Rubber skirts close the front and rear of a mower's cutting deck and stop thrown stones, and each 483 mm length of skirt has to be pressed evenly against the deck's 2.7 mm steel wall. Three M6 bolts do this, one at the middle of the length and one 200 mm to each side, on a line 15 mm below the skirt's top edge; the rubber is 4 mm thick and must swing freely below. Grass, water and stones strike it, and the yearly need is 1200.

Bolt heads alone would pull through the rubber, so a steel strip spreads their grip. It is as long as the skirt, 483 mm, because the rubber would otherwise peel at the ends, 41 mm beyond the outer bolts.

At 22 mm wide it reaches 11 mm above and below the bolt line. That stays 4 mm under the skirt's top edge and leaves the rubber below free to bend. Flat S235 sheet of 1.9 mm, laser-cut and powder-coated, is stiff enough to hold the rubber between bolts and cheap to replace when bent. The holes are 6.6 mm, for easy fitting through the rubber. The corners have a 3 mm radius, so they don't cut the rubber or a hand.

The model, in build123d:

```python
"""Skirt strip."""

from functools import cache
from build123d import *

T_BOX = 1.9
CLEAR = {3: 3.4, 4: 4.5, 6: 6.6, 8: 9, 10: 11}  # clearance holes, ISO 273
SKIRT_L = 483
SKIRT_BOLTS = (-200, 0, 200)
STRIP_W = 22


@cache
def make_skirt_strip():
    with BuildPart() as clamp:
        with BuildSketch():
            RectangleRounded(SKIRT_L, STRIP_W, 3)
            with Locations(*[(x, 0) for x in SKIRT_BOLTS]):
                Circle(CLEAR[6] / 2, mode=Mode.SUBTRACT)
        extrude(amount=T_BOX)
    return clamp.part


result = make_skirt_strip()
```
